This part joins a robot's rolling forearm to its reducer, through the inner ring of a crossed roller bearing. 300 a year.

Datum: the front face of that ring; z forward, mm.
- Ring: bore 70; its face may be touched up to 78 across.
- Journal inside the ring: ends at −0.5, bore 44. Twelve M4 screws pass through it on a 57 circle into the reducer, threads starting at −16.
- Fixed bearing cap: bore 91, outside 122, front at 5, with a zero notch for a 3.2 mm blade. At zero the forearm's dowel lies 90° clockwise from this notch, seen from the front.
- Forearm: rear face at 17, 114 across, with a 76 bore, 6 deep. Four M8 screws cross that face on a 92 circle, leaning out 12° forward; a 6 mm dowel at radius 46, midway between two.
- Cable liner: 26.8 across, with a 44 flange held by two M3 on a 36 circle.
- Loads: 510 N m tilting, 98 N m twisting.

Everything here is round and centred on one axis, so the hub is turned from C45 bar. Steel also gives strong M8 threads in a thin flange.

A 76 mm shoulder presses on the bearing ring alone, because the journal stops 0.5 mm short. A spigot of 43.96 centres the hub in the journal. Twelve M4 screws at about 6 kN each hold 12 × 6,000 × 0.12 × 0.0365 ≈ 315 N m by friction, against the 98 required.

The 114 flange starts 1 mm clear of the cap and is 11 thick. The slanted M8 threads run through it. Under 510 N m, tilting about the rim, the most loaded one is pulled with about 3 kN.

At the front, a 75.9 spigot, 5 high, locates the forearm. A 68 mm recess sinks the M4 heads on a 13 mm web, and a 27 mm bore takes the liner. The dowel hole clocks the forearm, and a notch in the rim pairs with the cap's.

CAD program (FreeCAD, mm):

```python
"""J4 hub. Its origin is on the axis in the bearing ring's rear face, 13 mm behind the brief's datum; z forward."""

import math
import FreeCAD as App
import Part
from FreeCAD import Vector

LEAD_IN = 0.5  # chamfer of bores and spigots
PLAY = 0.04  # a pilot is this much under its bore
WIDE_PLAY = 0.1  # the same, for the spigot in the forearm's milled bore
PRESS = 0.03  # a pressed pin's hole is this much under it
PITCH = {3: 0.5, 4: 0.7, 5: 0.8, 6: 1, 8: 1.25, 10: 1.5, 12: 1.75, 16: 2}
CLEAR = {3: 3.4, 4: 4.5, 5: 5.5, 6: 6.6, 8: 9, 10: 11, 16: 18}
DOWEL = (6, 16)
NOTCH = (3.175, 5, 1.5)  # width, length, depth: the fitter's stepped blade drops into this one and the cap's when the forearm is at 0
WAVE_J4 = {"out_pcd": 57, "out_screw": 4, "out_count": 12}  # hollow unit, size 25
J4_BEARING = (70, 100, 13)
COLLAR_R = 57
HUB_END = 143
J4_CAP_END = 131
J4_BEARING_X = 113
NECK_BORE = 68
NECK_PCD = 92
NECK_SLANT = 12
NECK_PILOT = 76


def polar(r, angle):
    return r * math.cos(math.radians(angle)), r * math.sin(math.radians(angle))


def ring(pcd, count, start=0):
    return [polar(pcd / 2, start + k * 360 / count) for k in range(count)]


def turned(corners):
    """Revolves (radius, height) corners about z."""
    points = [Vector(r, 0, z) for r, z in corners]
    face = Part.Face(Part.makePolygon(points + points[:1]))
    return face.revolve(Vector(0, 0, 0), Vector(0, 0, 1), 360)


def hole_shape(d, depth, drill_d, drill_depth):
    """A blind hole down from z = 0, with the drill that goes first."""
    return turned([(0, -drill_depth - 0.3 * drill_d), (drill_d / 2, -drill_depth), (drill_d / 2, -depth),
                   (d / 2, -depth), (d / 2, 1), (0, 1)])


def tapped(size, depth):
    return hole_shape(size, depth, round(size - PITCH[size] + 0.01, 1), depth + 3 * PITCH[size])


def tight(pin=DOWEL):
    d, depth = pin[0] - PRESS, pin[1] / 2
    return hole_shape(d, depth, round(d - 0.17, 1), depth + 1)


def notch(y, z):
    """A zero mark in a round face, which it enters along -y; its length is along z."""
    wide, long, deep = NOTCH
    r, half = wide / 2, long - wide / 2
    floor = y - deep
    a, b = Vector(-r, floor, z - half), Vector(r, floor, z - half)
    c, d = Vector(r, floor, z + half), Vector(-r, floor, z + half)
    slot = Part.Wire([
        Part.Arc(a, Vector(0, floor, z - long), b).toShape(),
        Part.LineSegment(b, c).toShape(),
        Part.Arc(c, Vector(0, floor, z + long), d).toShape(),
        Part.LineSegment(d, a).toShape(),
    ])
    return Part.Face(slot).extrude(Vector(0, deep + 1, 0))


HUB_DOWEL_AT = (NECK_PCD / 2, 0)


def rounds_outline(*rounds):
    """(diameter, from, to) end to end, as corners with a lead-in on each outside edge."""
    corners = []
    for k, (d, a, b) in enumerate(rounds):
        r, before, after = d / 2, rounds[k - 1][0] if k else 0, rounds[k + 1][0] if k + 1 < len(rounds) else 0
        corners += [(r - LEAD_IN, a), (r, a + LEAD_IN)] if d > before else [(r, a)]
        corners += [(r, b - LEAD_IN), (r - LEAD_IN, b)] if d > after else [(r, b)]
    return corners


def shaft(rounds):
    return turned([(0, rounds[0][1]), *rounds_outline(*rounds), (0, rounds[-1][2])])


J4_WIDTH, J4_SHOULDERS = J4_BEARING[2], (76, 91)
CLAMP_GAP = 0.5  # the hub stands this far off the journal, so that its screws clamp the bearing ring alone
J4_CAP_FRONT = J4_CAP_END - J4_BEARING_X
HUB_PILOT = (44, 3)
HUB_WEB = 26
HUB_SPIGOT = 5
JOURNAL_END = J4_WIDTH - CLAMP_GAP
HUB_LENGTH = HUB_END - J4_BEARING_X
GUIDE_D = 27
HUB_ROUNDS = [(HUB_PILOT[0] - PLAY, JOURNAL_END - HUB_PILOT[1], J4_WIDTH),
              (J4_SHOULDERS[0], J4_WIDTH, J4_CAP_FRONT + 1),
              (2 * COLLAR_R, J4_CAP_FRONT + 1, HUB_LENGTH),
              (NECK_PILOT - WIDE_PLAY, HUB_LENGTH, HUB_LENGTH + HUB_SPIGOT)]

hub_front = HUB_LENGTH + HUB_SPIGOT
hub_back = HUB_ROUNDS[0][1]
HUB_FRONT_BORE = turned([
    (0, hub_front),
    (NECK_BORE / 2 + LEAD_IN, hub_front),
    (NECK_BORE / 2, hub_front - LEAD_IN),
    (NECK_BORE / 2, HUB_WEB),
    (GUIDE_D / 2 + LEAD_IN, HUB_WEB),
    (GUIDE_D / 2, HUB_WEB - LEAD_IN),
    (GUIDE_D / 2, hub_back - 1),
    (0, hub_back - 1),
])
HUB_BOLTS = [Part.makeCylinder(CLEAR[WAVE_J4["out_screw"]] / 2, HUB_WEB - J4_WIDTH + 2, Vector(x, y, J4_WIDTH - 1))
             for x, y in ring(WAVE_J4["out_pcd"], WAVE_J4["out_count"], 15)]
NECK_THREADS = []
for angle in (45, 135, 225, 315):
    around = App.Placement(Vector(0, 0, HUB_LENGTH), App.Rotation(Vector(0, 0, 1), angle))
    slant = App.Placement(Vector(NECK_PCD / 2, 0, 0), App.Rotation(Vector(0, 1, 0), NECK_SLANT))
    NECK_THREADS.append(tapped(8, 15).transformed((around * slant).toMatrix()))
HUB_DOWEL = tight().translated(Vector(*HUB_DOWEL_AT, HUB_LENGTH))
HUB_NOTCH = notch(COLLAR_R, J4_CAP_FRONT + 1)
GUIDE_THREADS = [tapped(3, 8).translated(Vector(x, y, HUB_WEB)) for x, y in ring(36, 2)]

hub = shaft(HUB_ROUNDS)
hub = hub.cut(HUB_FRONT_BORE)
for tool in [*HUB_BOLTS, *NECK_THREADS, *GUIDE_THREADS, HUB_DOWEL, HUB_NOTCH]:
    hub = hub.cut(tool)

result = hub
Part.show(result)
```
